- A hollow post on a tilting magnet pad brings two coil leads up to a socket. It also stops the pad from turning.
- Datum: top of the pad's steel back plate. The post stands 130 mm from the pad's pivot, which is level with the datum.
- Plate hole: 44.4 mm, through 30 mm.
- Inside go two 3.4 mm leads with spare turns and a 21.5 mm disc varistor.
- On top: a cap with a 33.6 mm plug 8 mm long, an O-ring 34 × 2 and four M3 × 16 screws through 10 mm. Cap and cable plug rise 48 mm above the post.
- A deck lies 168 mm above the datum; the pad tilts 12° toward it.
- Steel stops, 34 to 43 mm up, stand 46 mm either side of the post's centre. The pad must turn at least 5° each way.
- Wet and muddy; 200 a year.

Tilt limits the height. With a 90 mm post, the cable plug's far edge rises to about 164 mm at 12°, just under the deck.

The 34 mm bore takes the varistor and the coiled leads and fits the cap's plug. The top has a 39 mm seat, 1.6 mm deep, that squeezes the 2 mm O-ring. Four M3 threads on a 45 mm circle stand outside this seat. They set the outside at 56 mm, which leaves 4 mm of steel beyond each thread.

That diameter leaves 18 mm to each stop, so the pad turns 7.9° each way. An 11 mm wall takes the knocks.

A 44 mm spigot, 10 mm long, locates the post in the plate, and its shoulder is welded from outside. S235 welds to the plate without special care. The post is turned spigot end first; bore and O-ring seat follow in one chucking, so they run true. The threads are tapped in a jig.

The part in FreeCAD (millimetres):

```python
"""Terminal post. Its shoulder, on the back plate, lies at z = 0."""

import math

import FreeCAD as App
import Part
from FreeCAD import Vector

PITCH = {3: 0.5, 4: 0.7, 5: 0.8, 6: 1, 8: 1.25, 10: 1.5}
LEAD_IN = 1
DRILL_POINT = 0.3  # length of a drill's point in diameters
POST_D = 56
POST_H = 90
POST_SPIGOT_D, POST_SPIGOT_L, POST_BORE = 44, 10, 34
CAP_PCD = 45
CAP_SCREWS = 4
CAP_M = 3
CAP_TAP = 8
CAP_DRILL = 11
O_RING_SEAT_D = 39
O_RING_SEAT = 1.6


def polar(diameter, count, start=0):
    """Points spread evenly round a circle."""
    angles = [math.radians(start + k * 360 / count) for k in range(count)]
    return [(diameter / 2 * math.cos(a), diameter / 2 * math.sin(a)) for a in angles]


CAP_HOLES = polar(CAP_PCD, CAP_SCREWS, 45)

core = CAP_M - PITCH[CAP_M]
spigot = Part.makeCylinder(POST_SPIGOT_D / 2, POST_SPIGOT_L, Vector(0, 0, -POST_SPIGOT_L))
end = [e for e in spigot.Edges if abs(e.CenterOfMass.z + POST_SPIGOT_L) < 1e-3]
spigot = spigot.makeChamfer(LEAD_IN, end)

post = Part.makeCylinder(POST_D / 2, POST_H).fuse(spigot).removeSplitter()
post = post.cut(Part.makeCylinder(POST_BORE / 2, POST_SPIGOT_L + POST_H, Vector(0, 0, -POST_SPIGOT_L)))
post = post.cut(Part.makeCylinder(O_RING_SEAT_D / 2, O_RING_SEAT, Vector(0, 0, POST_H - O_RING_SEAT)))

point = DRILL_POINT * core
for x, y in CAP_HOLES:
    post = post.cut(Part.makeCylinder(CAP_M / 2, CAP_TAP, Vector(x, y, POST_H - CAP_TAP)))
    post = post.cut(Part.makeCylinder(core / 2, CAP_DRILL, Vector(x, y, POST_H - CAP_DRILL)))
    post = post.cut(Part.makeCone(0, core / 2, point, Vector(x, y, POST_H - CAP_DRILL - point)))

result = post.removeSplitter()
Part.show(result)
```
